We need the right-hand side of a wall charger's removable cover, with a side panel sunk 3 mm inside an 11 mm border. Datum: wall z = 0, centreline x = 0, lower edge y = 0; mm.

The side profile runs from z = 56 to 130 and y = 0 to 420, with ends sloping 31° and corner radii of 19 and 16. The side bows: x = 100 at mid-height, 93.5 at the ends.

The front skin, 2.5 thick, ends 2 inside this surface and is glued to the cheek, which must also locate it. Its gate may leave a stub 6 × 1.7, up to 0.7 proud, at y = 210, z 127.5 to 129.2.

The cheek also hangs the cover. The case has a flange at z = 62 to 64.5, with its top at y = 392 and its edge 2.3 inside the side surface. The cover must catch behind it, where the case leaves room back to z = 59, and come free when lifted 6.5. Unscrewed, it drops 1.6 onto ledges at y = 385.9. Weight carried: under 5 N. Outdoors, sunny; 20,000 a year.

A sunk panel on the side would lock in a tool that opens forward. Made as its own piece and pulled sideways, the cheek has no undercut. Straight along the pull, the step round the panel, the rib and the peg would drag in the tool, so each has 1° of draft, 0.05 mm a face over its 3 mm. The outer edge, straight for just 1.2 mm behind its round, shrinks away from the tool and stays square. It is injection moulded in ASA for sunlight, with the gate on the edge toward the wall.

The border is 2 mm thick and covers the end of the front skin. A rib 3 mm high runs just inside the skin, so the skin drops into a rebate that locates it and holds the adhesive. At mid-height the rib's root is 1.3 mm thick and has 0.1 mm of play. The bow sets the ends 6 mm further in along the drafted faces, so there it is 1.1 mm thick and has 0.2 mm of play. A shallow pocket clears the gate stub.

The panel is 2 mm thick, like the border, so the wall steps inward and does not thicken. The outer edges are rounded by 0.8 mm.

For hanging, a peg 5 high and 2.4 thick at its root stands 3 mm inward at y = 390. It lies 0.3 mm behind the flange and overlaps its edge by 2.7 mm. Lifted 6.5 mm off the ledges, its underside is at y = 392.4, just 0.4 mm clear of the flange's top.

The model, in CadQuery:

```python
"""Right cheek."""

from math import asin, cos, degrees, radians, tan
import cadquery as cq

WIDTH, HEIGHT, DEPTH = 200, 420, 130
WALL = 3
DRAFT, LEAST_DRAFT = 1, 0.55
SKIN = 2.5
COVER_BACK = 56
SLOPE, PEAK_R, KNEE_R = 31, 19, 16
TOP_PEAK, LOW_PEAK = COVER_BACK + PEAK_R, DEPTH - PEAK_R
BOW = 6.5
CHEEK, RIM, SUNK = 2, 11, 3
HOOK_X, HOOK_Y = 93.2, 390  # X at the hook's root
HOOK = 5
GATE_W, GATE_H, GATE_ROOM = 6, 1.7, 0.7  # edge gates, and the room for a gate's vestige
SPLIT = 62

INNER_X = 0.4 * WIDTH  # side views are extruded from here to beyond the right side
ACROSS = WIDTH / 2 + 5 - INNER_X


def side_plane():
    """A side view's plane, with (Y, Z) as its axes."""
    return cq.Workplane("YZ", origin=(INNER_X, 0, 0))


def side_view(inset=0):
    """The cover's rounded parallelogram, extruded across the right side."""
    tip = PEAK_R / tan(radians(45 - SLOPE / 2)) - PEAK_R
    fall = (DEPTH - COVER_BACK) * tan(radians(SLOPE))
    a, b = inset / cos(radians(SLOPE)), inset * tan(radians(SLOPE))
    return (
        side_plane()
        .polyline([
            (fall - tip + a - b, COVER_BACK + inset),
            (HEIGHT + tip - a - b, COVER_BACK + inset),
            (HEIGHT + tip - fall - a + b, DEPTH - inset),
            (-tip + a + b, DEPTH - inset),
        ])
        .close()
        .extrude(ACROSS)
        .edges("|X and (not (<Y or >Y))")
        .fillet(KNEE_R - inset)
        .edges("|X and (<Y or >Y)")
        .fillet(PEAK_R - inset)
    )


def bow(inset, past=10):
    """All that lies within the bowed right side, which closes in slightly toward the front."""
    sag = BOW * (1 + 2 * past / HEIGHT) ** 2
    half = HEIGHT / 2 + past
    radius = (half**2 + sag**2) / (2 * sag)
    z0, z1 = COVER_BACK - past, DEPTH + past
    x = WIDTH / 2 - inset + past * tan(radians(LEAST_DRAFT))
    center = x - radius
    angle = 2 * degrees(asin((half + past) / radius))
    return (
        cq.Workplane("XZ", origin=(0, HEIGHT / 2, 0))
        .polyline([(0, z0), (x, z0), (x - (z1 - z0) * tan(radians(LEAST_DRAFT)), z1), (0, z1)])
        .close()
        .revolve(angle, (center, 0, 0), (center, 1, 0))
        .rotate((center, HEIGHT / 2, 0), (center, HEIGHT / 2, 1), -angle / 2)
    )


def drafted(outline, inset=0, x=WIDTH / 2 - CHEEK, way=1):
    """An outline with its inset true at x, closing in toward the inside by the draft, or opening if way is -1."""
    ends = []
    for end in (INNER_X, INNER_X + ACROSS):
        section = outline(inset + way * (x - end) * tan(radians(DRAFT)))
        wire = section.faces("<X").val().outerWire()
        ends.append(wire.translate(cq.Vector(end - INNER_X, 0, 0)))
    return cq.Workplane(cq.Solid.makeLoft(ends, True))


def make_right_cheek():
    # rib that the fascia is bonded to, and hook
    def below(inset):
        return (
            side_plane()
            .polyline([(0, 0), (HEIGHT, 0), (HEIGHT, TOP_PEAK + 2 - inset), (0, LOW_PEAK + 2 - inset)])
            .close()
            .extrude(ACROSS)
        )

    def hook(inset):
        return (
            side_plane()
            .center(HOOK_Y, SPLIT - WALL / 2)
            .rect(HOOK - 2 * inset, WALL - 0.6 - 2 * inset)
            .extrude(ACROSS)
            .edges("|X")
            .fillet(1 - inset)
        )

    back = (
        drafted(side_view, SKIN + 0.1)
        .cut(drafted(side_view, SKIN + 1.4, way=-1))
        .cut(drafted(below, way=-1))
        .union(drafted(side_view, RIM - CHEEK))
        .union(drafted(hook, x=HOOK_X))
    )

    cheek = (
        side_view()
        .cut(bow(CHEEK))
        .union(back.cut(bow(CHEEK + SUNK)))
        .cut(drafted(side_view, RIM).cut(bow(SUNK)))
        .intersect(bow(0))
    )
    outside = cheek.faces().filter(lambda f: len(f.innerWires()) > 0).sort(lambda f: f.BoundingBox().xmax)[-1]
    cheek = outside.edges().fillet(0.8)

    pocket = (  # over the fascia's gate
        side_plane()
        .center(HEIGHT / 2, DEPTH - SKIN + (GATE_H + 0.1) / 2)
        .rect(GATE_W + 3, GATE_H + 0.3)
        .extrude(ACROSS)
        .intersect(bow(CHEEK - GATE_ROOM))
    )
    return cheek.cut(pocket)


result = make_right_cheek()
```
